The insulating body of an 18 mm wide DIN rail surge protector's base closes over a loaded seat and receives a plug-in cartridge. From the middle of the foot plane (x across, y along) the rail face is at z 6.5 and the shoulders at z 50.5. The cartridge, 45 by 17.9, stops at z 17.3 under 80 N, guided by end recesses 1.5 deep, 14.2 to 14.9 wide, with 30 degree flanks; its 8 by 1.2 blades enter live sockets at y ±16 that reach z 19.9, its 3.6 by 2.4 key enters at y 4, and a lever's finger passes at x 5 to 7.6, y -8.2. At y ±33.5 are M6 screws with 9.6 heads, bridge ears ending at z 27 and the seat's barbs at z 10.7; wires enter at z 13.5 to 22, comb forks at z 38.3, and a latch 8.4 wide leaves at +y, where a screwdriver from above pulls it by a slot at y 45.6 to 47.2. The live bars that the wires are clamped to end at y ±40.5, with their undersides at z 21.4. At -y the seat's frame round a signal plug, 15.8 wide and up to z 11.3, comes out through the end wall. IP20, 50,000 a year.

Live metal stands right under the cartridge, so the shell has to insulate as well as enclose. I mould it in flame-retardant PA6 as one U-shaped piece, open below. Side walls are 0.8 because the seat and terminals need the width, and end walls are 1.6.

The sockets rise above the pocket floor, so each gets a hood 4 mm high with a slot 1.6 wide, chamfered to lead the blade in. Tapered tongues on the two towers fit the cartridge's recesses and guide it.

The screw holes are 7.8 across and run down as tubes to z 46. The 9.6 heads can't pass them, so the screws are captive. Ribs beside each terminal end at z 27.1, just over the bridge ears, and hold them down. Four side windows take the barbs. The wire openings are 9.2 by 8.5, so a 12 mm test finger can't pass, though its tapered tip can enter. That tip goes about 8.5 mm in, and the live bar ends only 4.1 mm behind the face, so plain openings would miss IP20 by 4.4 mm. At -y a closed sleeve therefore stands 6 mm out from the end wall and puts the bar 10.1 mm deep, 1.6 mm beyond the tip. Insulation too thick for the opening stops at the sleeve's end, so such a wire is stripped 6 mm longer there.

At +y a closed sleeve would cover the latch's screwdriver slot, so there a hoop stands out on two arms instead. Between the arms it is open above and below from the end wall to y 52: the screwdriver still comes from above, and has 4.8 mm beyond the slot to pull the latch. Hoop and arms are 11 mm apart inside, so that insulation up to that size runs on to the end wall and no bare copper lies in the gap. The tip's 37 degree taper lets it 1.5 mm deeper for each millimetre of width, so it goes 8.5 + 2.5 x 1.5 = 12.3 mm into the hoop. The hoop's end is 10 mm out, which puts the bar 14.1 mm deep, 1.8 mm beyond the tip. The end wall has a gate for the latch, and a tooth in it seats the latch's spring.

The part in CadQuery (millimetres):

```python
"""Housing."""

import cadquery as cq
from math import radians, tan

DRAFT = 0.5
SLOPE = tan(radians(DRAFT))
PLAY = 0.2  # between moulded pieces
SIDES = (-1, 1)
HALF_W, END, BEVEL, BEVEL_R, EDGE_R = 9, 44.6, 3, 2.4, 0.6
SIDE_WALL, END_WALL, WALL = 0.8, 1.6, 1
HEEL_Y, HEEL_RISE = 21.5, 1.2  # the feet rise toward the ends
RAIL_Z = 6.5
RECESS_Y, FOOT_Y = 19.2, 20  # the foot on the latch's side stands back, so that the hook goes on and off at a small tilt
SHOULDER_Z, SHOULDER_FALL = RAIL_Z + 44, 1.2  # DIN 43880 shoulder
POCKET_Y, POCKET_Z, POCKET_R = 22.6, 17.3, 2.5
DECK_Z = 16.2  # underside of the pocket floor
TONGUE_X, TONGUE_Y, FLANK = 6.55, 21.2, 30  # the guide tongues and the cover's recesses have the same flanks
SHROUD_X, SHROUD_Y, SHROUD_Z = 5.3, (12.2, 19.8), POCKET_Z + 4  # a hood over each claw reaches into the cartridge: 6.3 of creepage at least
COLLAR_Y, COLLAR_Z = 45.4, 12.2
SCREW_Y, SCREW_HOLE = 33.5, 7.8
TUBE_Z, ROOF = 46, 1.1  # the tube keeps the screw captive; its thread runs out of the open cage first, so that it can't jack the housing off
MOUTH_X, MOUTH_Z, MOUTH_Y = 4.6, (13.5, 22), 40.5  # wire opening for 35 mm2
SLEEVE_Y = END + 6  # the signal end's wire sleeve: the test finger's tip goes 8.5 in
HOOP_X, HOOP_Z, HOOP_Y = 5.5, (12, 23), (END + 7.4, END + 10)  # the latch end's hoop takes the wire's insulation; the tip goes 12.3 in
FORK_X, FORK_Z, FORK_RIM = 7.3, (36.5, 40), 0.4  # slot for a comb fork 12 wide
WINDOW_W, WINDOW_Z = 2.4, (10.6, 13.9)
GUIDE_X = 6.5  # the ribs and walls beside the terminal
SEAT_X = 7.9
FRAME_Z = 11.3
CHEEK_X = 4.4
STOP_Y = (27.6, 28.8)  # the wall that stops the wire and carries the bar
LATCH_STEP_Z = 5.2
CHANNEL_X = 1.7
CHANNEL_Z = 3
BRIDGE_Y = 6
EAR_Z = 27
BLADE_Y = 16
BLADE_T = 1.2
BLADE_X = 4
KEY_Y = 4
KEY_BULB = 2.4
KEY_X = 1.8
FINGER_X = 5
FINGER_SLOT = (-10.4, -6.9)
PLANES = {"x": "YZ", "y": "XZ", "z": "XY"}


def rect(u, v, r=0):
    """A rectangle's corners; u and v are (from, to), or one number for both sides of the middle."""
    (u0, u1), (v0, v1) = (sorted(s) if isinstance(s, tuple) else (-s, s) for s in (u, v))
    return [(u0, v0, r), (u1, v0, r), (u1, v1, r), (u0, v1, r)]


def about(middle, half):
    return (middle - half, middle + half)


def on(side, span):
    return (side * span[0], side * span[1])


def pad(axis, start, end, outline, taper=DRAFT):
    """Sketches corners (u, v, radius) across an axis and extrudes them from start to end, narrowing by the draft."""
    way = cq.Vector(*(float(axis == a) for a in "xyz"))
    normal = way * (1 if end > start else -1)
    base = cq.Plane.named(PLANES[axis])
    turn = normal.dot(base.zDir)  # -1 when the extrusion runs against the named plane
    plane = cq.Plane(way * start, base.xDir * turn, normal)
    outline = [(turn * p[0], *p[1:]) for p in outline]
    area = sum(a[0] * b[1] - a[1] * b[0] for a, b in zip(outline, outline[1:] + outline[:1]))
    points = [p[:2] for p in outline[::1 if area > 0 else -1]]  # anticlockwise, also when mirrored
    sketch = cq.Sketch().polygon(points + points[:1])
    for u, v, r in (p for p in outline if p[2:] and p[2]):
        sketch = sketch.vertices(cq.selectors.NearestToPointSelector((u, v, 0))).fillet(r).reset()
    solid = cq.Workplane("XY").placeSketch(sketch).extrude(abs(end - start), taper=taper)
    return cq.Workplane(obj=solid.val().moved(cq.Location(plane)))


def boss(start, end, at, d):
    """The same for a circle, along z."""
    height = abs(end - start)
    cone = cq.Solid.makeCone(d / 2, d / 2 - height * SLOPE, height, cq.Vector(*at, start), cq.Vector(0, 0, end - start))
    return cq.Workplane(obj=cone)


def bevelled(x, y, bevel, r):
    quarter = [(x, y - bevel, r), (x - bevel, y, r)]
    half = quarter + [(-u, v, r) for u, v, r in quarter[::-1]]
    return half + [(-u, -v, r) for u, v, r in half]


def entries(side):
    """The wire opening and the fork slot of one tower."""
    mouth = pad("y", END if side > 0 else -SLEEVE_Y, side * MOUTH_Y, rect(MOUTH_X, MOUTH_Z, 0.6))
    return mouth.union(pad("y", side * END, side * MOUTH_Y, rect(FORK_X, FORK_Z, 1.5)))


def finger_guard(side):
    """Keeps the test finger off the live bar: a sleeve at the signal end, a hoop on two arms over the latch."""
    start = side * (END - END_WALL / 2)
    if side < 0:
        return pad("y", start, -SLEEVE_Y, rect(MOUTH_X + WALL, (COLLAR_Z - 0.2, MOUTH_Z[1] + WALL), 0.8))  # its floor runs into the collar
    hoop = pad("y", start, HOOP_Y[1], rect(HOOP_X + WALL, (HOOP_Z[0] - WALL, HOOP_Z[1] + WALL), 0.6))
    hoop = hoop.cut(pad("y", HOOP_Y[1], END, rect(HOOP_X, HOOP_Z, 0.6)))
    return hoop.cut(pad("z", HOOP_Z[0] - 2, HOOP_Z[1] + 2, rect(HOOP_X, (END - END_WALL, HOOP_Y[0])), 0))  # way for the latch's screwdriver


def shoulder(y):
    """The height of a tower's sloping top."""
    return SHOULDER_Z - SHOULDER_FALL * (abs(y) - POCKET_Y) / (END - POCKET_Y)


def gable(drop):
    return [(-END, 0), (END, 0), (END, shoulder(END) - drop), (0, shoulder(0) - drop), (-END, shoulder(END) - drop)]


def housing_room():
    """The inside of the housing, open at the bottom"""
    wall_y = POCKET_Y + 1.2
    top_y = wall_y + (SHOULDER_Z - DECK_Z) * SLOPE
    room = pad("z", 0, SHOULDER_Z, bevelled(HALF_W - SIDE_WALL, END - END_WALL, BEVEL - 1.1, BEVEL_R - WALL))
    room = room.cut(pad("x", -HALF_W, HALF_W, [(-top_y, SHOULDER_Z), (-wall_y, DECK_Z, POCKET_R + 1), (wall_y, DECK_Z, POCKET_R + 1), (top_y, SHOULDER_Z)], 0))
    for side in SIDES:
        room = room.union(pad("z", DECK_Z - 1, SHOULDER_Z, rect(TONGUE_X - 0.7, on(side, (TONGUE_Y + 1.1, STOP_Y[0])), 1)))
        room = room.union(pad("z", DECK_Z - 0.1, SHROUD_Z - ROOF, rect(SHROUD_X - WALL, on(side, (SHROUD_Y[0] + 0.9, SHROUD_Y[1] - 0.9)))))
    room = room.intersect(pad("x", -HALF_W, HALF_W, gable(ROOF), 0))
    return room.union(pad("z", 0, FRAME_Z + 0.1, rect(HALF_W - SIDE_WALL, (-COLLAR_Y - 1, -SCREW_Y))))


def funnel(body, z, x, y, half, lead):
    """A chamfered slot through a floor whose top is at z."""
    body = body.cut(pad("z", z, z - ROOF - 0.1, rect(x, about(y, half)), 0))
    return body.cut(pad("z", z, z - lead, rect(x + lead, about(y, half + lead)), 45))


top_y, root = POCKET_Y + (SHOULDER_Z - POCKET_Z) * SLOPE, TONGUE_X + 3 * tan(radians(FLANK))
housing = pad("z", 0, SHOULDER_Z + 2, bevelled(HALF_W, END, BEVEL, BEVEL_R), 0)
housing = housing.intersect(pad("x", -HALF_W, HALF_W, gable(0), 0))
housing = housing.edges().filter(lambda e: e.BoundingBox().zmin > TUBE_Z and abs(e.Center().y) > 1).fillet(EDGE_R)

# the cartridge's pocket, with a guide tongue on each tower
pocket = pad("x", -HALF_W, HALF_W, [(-top_y - 3 * SLOPE, SHOULDER_Z + 3), (-POCKET_Y, POCKET_Z, POCKET_R), (POCKET_Y, POCKET_Z, POCKET_R), (top_y + 3 * SLOPE, SHOULDER_Z + 3)], 0)
for side in SIDES:
    pocket = pocket.cut(pad("z", POCKET_Z, SHOULDER_Z + 3, [(-root, side * (TONGUE_Y + 3)), (-TONGUE_X, side * TONGUE_Y, 0.8), (TONGUE_X, side * TONGUE_Y, 0.8), (root, side * (TONGUE_Y + 3))]))
housing = housing.cut(pocket)
for side in SIDES:
    housing = housing.union(pad("z", POCKET_Z, SHROUD_Z, rect(SHROUD_X, on(side, SHROUD_Y), 0.8)))
housing = housing.edges().filter(lambda e: abs(e.Center().z - SHROUD_Z) < 0.01).chamfer(0.3)
housing = housing.union(pad("x", -HALF_W, HALF_W, [(-COLLAR_Y, 0), (-COLLAR_Y, COLLAR_Z - 0.1, 0.3), (-MOUTH_Y, COLLAR_Z), (-MOUTH_Y, 0)], 0))  # collar round the plug
housing = housing.cut(housing_room())
housing = housing.cut(pad("x", -HALF_W, HALF_W, [(-COLLAR_Y, 0), (-COLLAR_Y, HEEL_RISE), (-HEEL_Y, 0)], 0))
housing = housing.cut(pad("x", -HALF_W, HALF_W, [(COLLAR_Y, 0), (COLLAR_Y, HEEL_RISE), (HEEL_Y, 0)], 0))
housing = housing.cut(pad("x", -HALF_W, HALF_W, [(-HEEL_Y, 0), (0.7 - HEEL_Y, 3.5), (-RECESS_Y, 5.2), (-RECESS_Y, RAIL_Z, 0.5), (FOOT_Y, RAIL_Z, 1.2), (FOOT_Y, 0)], 0))  # rail recess

for side in SIDES:
    y = side * SCREW_Y
    housing = housing.union(boss(shoulder(y) - ROOF / 2, TUBE_Z, (0, y), SCREW_HOLE + 2 * WALL))
    housing = housing.cut(boss(SHOULDER_Z, TUBE_Z - 1, (0, y), SCREW_HOLE))
    for hand in SIDES:
        housing = housing.union(pad("z", shoulder(END) - ROOF / 2, COLLAR_Z, rect(on(hand, (MOUTH_X - 0.3, MOUTH_X + 1.1)), on(side, (MOUTH_Y + 0.05, END - 0.6)))))  # cheeks that lead the wire in
        for leg in about(y, BRIDGE_Y):  # ribs with a lead-in guide the bridge and hold its ears down
            housing = housing.union(pad("z", shoulder(y) - ROOF / 2, EAR_Z + 0.1, rect(on(hand, (GUIDE_X, HALF_W - 0.4)), about(leg, 0.55))))
            housing = housing.cut(pad("y", *about(leg, 1), [(hand * GUIDE_X, EAR_Z), (hand * (GUIDE_X + 0.6), EAR_Z), (hand * GUIDE_X, EAR_Z + 2)], 0))
        housing = housing.cut(pad("x", hand * HALF_W, hand * SEAT_X, rect(about(y, WINDOW_W / 2), WINDOW_Z), 0))
    housing = housing.union(finger_guard(side))
    housing = housing.cut(entries(side))
    housing = funnel(housing, SHROUD_Z, BLADE_X + 0.25, side * BLADE_Y, BLADE_T / 2 + PLAY, 0.4)

housing = housing.edges().filter(lambda e: e.Center().z > shoulder(SCREW_Y) - 0.3 and e.BoundingBox().xlen > 7 and e.BoundingBox().ylen > 7).fillet(EDGE_R)  # screw holes
slots = housing.edges().filter(lambda e: FORK_Z[0] - 0.1 < e.Center().z < FORK_Z[1] + 0.1)
housing = slots.filter(lambda e: all(abs(v.Center().y) > END - END_WALL for v in e.Vertices())).fillet(FORK_RIM)
housing = funnel(housing, POCKET_Z, KEY_X + 0.3, KEY_Y, KEY_BULB / 2 + PLAY, 0.6)  # coding hole
housing = housing.cut(pad("z", POCKET_Z, DECK_Z, rect((FINGER_X - PLAY, SEAT_X), FINGER_SLOT, 0.3), 0))  # for the lever's finger
x, z, tooth = CHEEK_X, LATCH_STEP_Z + PLAY, CHANNEL_X - 0.3  # the latch's gate; its tooth seats the spring
housing = housing.cut(pad("y", END, MOUTH_Y, [(-x, 0), (-x, z), (-tooth, z), (-tooth, CHANNEL_Z + PLAY), (tooth, CHANNEL_Z + PLAY), (tooth, z), (x, z), (x, 0)], 0))

result = housing
```
